Torque enters a robot vacuum's brush roller through this end piece, 0.25 N m when hair jams it. Datum: the end face of the hollow plastic core, outward positive. The core's bore is 15 mm and narrows inward by 0.5° a side. Two opposite keyways, 3 mm wide and 17.8 mm across, are 5.5 mm deep. Outside, the core has valleys of 9.5 mm radius, 48° round from the keyways. An acetal driving square of 5.5 mm, with 0.7° of draft, comes in from +5.3 to -1.7 mm, and a fixed bearing boss faces the core at +4.3 mm. To clear hair, the user pulls the roller's far end down first and then draws it off the square, so the joint must allow tilt. 300,000 are made a year.

The plug must stay in the core but let go of the square at every cleaning. Acetal takes a press fit without cracking. The square is acetal too, a pair that rubs and wears more than acetal on steel, but the two slide on each other only at a cleaning.

A hollow spigot 15.06 mm across follows the bore's taper with 0.06 mm of interference and holds by friction. Torque goes through a bar of 2.8 × 17.4 mm, whose ends fill the keyways over 4.5 mm. Each end carries 0.25 / (2 × 0.0081) = 15 N on 1.2 × 4.5 mm, or 3 MPa.

The socket is 7.3 mm square at its mouth and narrows by 10° a side over 5.4 mm. At the tip of the driving square the play is about 0.15 mm a side, while the wide mouth lets the roller tilt. Because of the flare, the square drives with the four corners of its tip alone, at a lever of 2.5 mm: 0.25 / (4 × 0.0025) = 25 N each. This, not the bar, is the most heavily loaded place. At acetal's yield stress of about 65 MPa each corner needs 0.4 mm², so a jam dents the acetal there by about 0.1 mm before it bears, and the play grows by as much.

A disc 27 mm across and 3 mm thick covers the core's end and clears the bearing boss by 1.3 mm. Two 2 mm lugs stand in the core's valleys.

The part in build123d (millimetres):

```python
"""Drive plug."""

import math
from build123d import *

DRAFT = 0.7  # degrees, where no other draft is given
TIGHT = 0.06
PLUG_R = 13.5
CORE_BORE = 15
TWIST = 88
ROLLER_TURN = 25
ROLLER_KEY = 2.8
ADD = Mode.ADD
CUT = Mode.SUBTRACT


def polar(r, degrees, centre=(0, 0)):
    return centre[0] + r * math.cos(math.radians(degrees)), centre[1] + r * math.sin(math.radians(degrees))


def discs(d, *spots, bore=0):
    with BuildSketch() as sketch:
        with Locations(*(spots or [(0, 0)])):
            Circle(d / 2)
            if bore:
                Circle(bore / 2, mode=CUT)
    return sketch.sketch


def pads(wide, long, *spots, r=0, angle=0):
    """Rectangles about the spots."""
    with BuildSketch() as sketch:
        with Locations(*(spots or [(0, 0)])):
            RectangleRounded(wide, long, r, rotation=angle) if r else Rectangle(wide, long, rotation=angle)
    return sketch.sketch


def outline(*corners):
    """A polygon; a corner (x, y, r) is rounded."""
    with BuildSketch() as sketch:
        points = [c[:2] for c in corners]
        turn = sum(a[0] * b[1] - a[1] * b[0] for a, b in zip(points, points[1:] + points[:1]))
        Polygon(*(points if turn > 0 else points[::-1]), align=None)
        for x, y, r in (c for c in corners if len(c) > 2):
            fillet(sketch.vertices().sort_by_distance((x, y, 0))[0], r)
    return sketch.sketch


def drafted(sketch, start, end, draft=DRAFT, plane=Plane.XY):
    """Solids that rise from the sketch at the height start and narrow toward end."""
    way, solids = math.copysign(1, end - start), []
    for face in sketch.faces():
        solid = Solid.extrude(face.moved(Pos(0, 0, start)), (0, 0, end - start))
        if draft:
            sides = [side for side in solid.faces() if abs(side.normal_at().Z) < 0.5]
            solid = solid.draft(sides, Plane((0, 0, start), z_dir=(0, 0, way)), draft)
        solids.append(solid.moved(plane.location))
    return solids


def rise(sketch, start, end, mode=ADD, draft=DRAFT, plane=Plane.XY):
    """Extrudes a sketch with draft: a wall or boss from its root to its tip."""
    add(drafted(sketch, start, end, draft, plane), mode=mode)


def sink(sketch, start, end, draft=DRAFT, plane=Plane.XY):
    """Cuts a pocket or hole with draft, from its mouth to its floor."""
    add(drafted(sketch, start, end, draft, plane), mode=CUT)


def turned(*corners, at=(0, 0), arc=360, start=0):
    """The solid that a profile of (r, z) corners sweeps about an upright axis."""
    profile = outline(*corners).face().moved(Plane.XZ.location)
    return Solid.revolve(profile, arc, Axis.Z).moved(Pos(*at) * Rot(0, 0, start))


def slab(sketch, start, end, mode=ADD, plane=Plane.XY):
    """Extrudes without draft: here the two low lugs."""
    rise(sketch, start, end, mode, 0, plane)


DRIVE_SQUARE = 5.5


def roller_end(side):
    """The disc, the spigot and the two lugs; z is 0 at the core's end face and points out of the roller. Side -1 turns the lugs to suit the driven end."""
    add(turned((0, 3), (7, 3), (PLUG_R, 1.8, 1), (PLUG_R, 0), (CORE_BORE / 2 + TIGHT / 2, 0), (CORE_BORE / 2 - 0.03, -7), (CORE_BORE / 2 - 0.5, -8), (5.8, -8), (5.7, 0.5), (0, 0.5)))
    valley = side * (ROLLER_TURN - TWIST + 136)
    slab(pads(2, 2, polar(10.6, valley), polar(-10.6, valley), r=0.5, angle=valley), -2.2, 0)


with BuildPart() as plug:
    roller_end(-1)
    rise(discs(12), 0.5, -4.5)
    rise(pads(CORE_BORE + 2.4, ROLLER_KEY, angle=-ROLLER_TURN), 0, -4.5)
    sink(pads(DRIVE_SQUARE + 1.8, DRIVE_SQUARE + 1.8), 3, -2.4, 10)  # flared, so that the roller tips out for cleaning

result = plug.part
```
